- Purpose: a step-down gear, used twice in a row in a small robot's enclosed drive.
- Runs on a fixed 2 mm steel pin between bosses 6.7 mm apart. Heights below start at the gear's lower face.
- Driven by a pinion of 10 teeth, module 0.6, shift +0.35, at 12.0 mm centres. That pinion's teeth reach at least up to height 2.6 mm. The step is 3 to 1.
- Drives, from height 2.25 mm up, either a 30-tooth wheel 2 mm wide at 12.0 mm centres, or a 32-tooth wheel 4.3 mm wide at 12.6. Both have module 0.6 and shift -0.35.
- Hardest case, on the 32-tooth wheel: 23 N at the teeth for moments, 12.5 N lasting.
- Make 40,000 a year.

The centre distances settle the teeth. At module 0.6, 12.0 mm takes 10 and 30 teeth, and 12.6 takes 10 and 32. So this gear is a 30-tooth wheel with a 10-tooth pinion, and one mould serves both positions.

The wheel is 2 mm thick, which leaves 0.25 mm below the next wheel. The pinion fills the rest of the 6.5 mm length and covers 4.25 mm of the wide wheel.

Ten plain teeth would be undercut at the root. A shift of +0.35 thickens them, and the wheel takes -0.35 to match its driver. At 23 N on one tooth's tip the root sees 6 x 23 x 1.2 / (4.25 x 0.9²) = 48 MPa; at 12.5 N it sees 26. Acetal takes the first for moments, but life at the second needs a test. The roots are rounded to 0.2 mm, on pinion and wheel, because in sharp corners the stress would peak well above these sums and acetal would start to crack; the mating tips still clear them. Even at the rounded root it peaks at about 1.3 times the sums: 62 MPa for moments, close to acetal's yield, and 34 lasting, which is what the test must prove.

The bore is 2.1 mm, countersunk at the pinion's end. The pinion lies in the mould's core, with the gate on the wheel's back, sunk in a dimple 1.5 mm across and 0.4 mm deep, 3.2 mm from the axis. End play can close the 0.25 mm between two of these wheels to 0.05 mm, so on a flat back a gate stub only 0.1 mm high would rub.

The model, in CadQuery:

```python
"""Compound gear."""

import math
import cadquery as cq

LEAD_IN = 0.3
TRAIN_MODULE, TRAIN_SHIFT, TRAIN_BACKLASH = 0.6, 0.35, 0.08
PINION_TEETH = 10
WHEEL_TEETH = 30
PINION_TIP_R = 3.66
PIN_D = 2
WHEEL_W = 2
COMPOUND_L = 6.5
TRAIN_PLAY = 0.1
TOOTH_ROOT_R = 0.2
DIMPLE_D, DIMPLE_DEPTH, DIMPLE_AT = 1.5, 0.4, 3.2  # for the gate, in the wheel's back


def polar(r, degrees):
    return r * math.cos(math.radians(degrees)), r * math.sin(math.radians(degrees))


def tooth_half(module, teeth, backlash, shift, at):
    """Half the angle that an involute tooth of 20 degrees takes at that radius."""
    pressure, r = math.radians(20), module * teeth / 2
    involute = lambda a: math.tan(a) - a
    thickness = module * (math.pi / 2 + 2 * shift * math.tan(pressure)) - backlash
    return math.degrees(thickness / 2 / r + involute(pressure) - involute(math.acos(min(r * math.cos(pressure) / at, 1))))


def gear_body(width, module, teeth, backlash, shift=0.0, tip=None):
    """Involute teeth of 20 degrees, one of them on +x."""
    r = module * teeth / 2
    base, root, tip = r * math.cos(math.radians(20)), r - module * (1.25 - shift), tip or r + module * (1 + shift)
    half = lambda at: tooth_half(module, teeth, backlash, shift, at)
    middle, step = (base + tip) / 2, 360 / teeth
    outline = cq.Workplane("XY").moveTo(*polar(root, -half(base)))
    for k in range(teeth):
        mid = k * step
        outline = (
            outline.lineTo(*polar(base, mid - half(base)))
            .threePointArc(polar(middle, mid - half(middle)), polar(tip, mid - half(tip)))
            .lineTo(*polar(tip, mid + half(tip)))
            .threePointArc(polar(middle, mid + half(middle)), polar(base, mid + half(base)))
            .lineTo(*polar(root, mid + half(base)))
            .lineTo(*polar(root, mid + step - half(base)))
        )
    return (
        outline.close()
        .extrude(width)
        .edges("|Z")
        .filter(lambda e: math.hypot(e.Center().x, e.Center().y) < root + 0.01)  # the two corners of each root
        .fillet(TOOTH_ROOT_R)
    )


wheel = gear_body(WHEEL_W, TRAIN_MODULE, WHEEL_TEETH, TRAIN_BACKLASH, -TRAIN_SHIFT)
pinion = gear_body(COMPOUND_L, TRAIN_MODULE, PINION_TEETH, TRAIN_BACKLASH, TRAIN_SHIFT, PINION_TIP_R)

# keeps the gate's stub off the next wheel
dimple = cq.Workplane("XY").center(DIMPLE_AT, 0).circle(DIMPLE_D / 2).extrude(DIMPLE_DEPTH)

result = (
    wheel.union(pinion)
    .faces(">Z")
    .workplane(origin=(0, 0, COMPOUND_L))
    .cskHole(PIN_D + TRAIN_PLAY, PIN_D + 2 * LEAD_IN, 90)
    .cut(dimple)
)
```
